When a steam steriliser locks, a hook on its door swings behind a fixed roller and pulls on it with up to 8.45 kN; the part wanted here holds that roller, 12 mm in diameter and 21.5 mm long, on an upright 8 mm pin. The pin's axis must lie 30 mm in front of the vessel's sealing face, since this distance sets the squeeze of the door gasket, and 40 mm in front of the stainless header plate that carries the part. The hook is 15 mm thick and reaches 16.5 mm behind the pin's axis, a pocket in the door ends 11 mm in front of it, and the part passes through an opening 16 mm wide and 71 mm high in the front sheet; hands pass close by while loading, and 3,000 are needed a year.

Both ends of the roller's pin need support, so the part is a fork, laser-cut from 15 mm stainless 304 and 70 mm high, which just passes the opening in the front sheet.

The gap is 22 mm high, 0.5 mm more than the roller's length. It ends 20 mm behind the pin's axis, which leaves the hook 3.5 mm. Its inner corners have a 4 mm radius to soften the notch.

Each prong is 24 mm high. At the pin hole only 15 − 8 = 7 mm of its thickness remains, or 168 mm². Even if half the pull sits right at the prong's inner edge, this section sees 4,225/168 + 4,225 × 12/672 = 100 MPa, about half the yield of 304.

Welding can move the fork, and a reamer only follows the hole it finds, so the holes, which the program shows finished, are both drilled and reamed afterwards, in line, in a jig that bears on the sealing face. The prongs end 8 mm in front of the pin's axis, 3 mm short of the door's pocket, and their front corners are rounded by 1 mm for passing hands. The edges round the fork's two flat faces come square from the laser and could cut a hand, so they are rounded by 0.5 mm before the fork is welded on; only the two at the weld stay square.

CAD program (build123d, mm):

```python
"""Latch fork, lying on its side: the pin's axis is y, with the origin midway between the prongs, and x points back to the header plate."""

from build123d import *

SHELL_Y = (6, 400)
DOOR_BACK = -14
LATCH = Vector(154, -34)
FORK_T, FORK_HALF, FORK_FRONT, FORK_GAP = 15, 35, -42, 22
LATCH_PIN = (8, 2 * FORK_HALF, 6, 12, 0.7)
CUT = Mode.SUBTRACT

with BuildPart() as fork:
    with BuildSketch() as outline:
        with Locations((FORK_FRONT - LATCH.Y, 0)):
            Rectangle(SHELL_Y[0] - FORK_FRONT, 2 * FORK_HALF, align=(Align.MIN, Align.CENTER))
            RectangleRounded(2 * (DOOR_BACK - FORK_FRONT), FORK_GAP, 4, mode=CUT)
        fillet(outline.vertices().group_by(Axis.X)[0], 1)
    extrude(amount=FORK_T / 2, both=True)
    # Hands pass the edges of both flat faces; those at the weld stay square
    fillet([e for e in fork.edges() if abs(e.center().Z) > 1 and e.center().X < SHELL_Y[0] - LATCH.Y - 1], 0.5)
    with Locations(Plane.XZ):
        Hole(LATCH_PIN[0] / 2)

result = fork.part
```
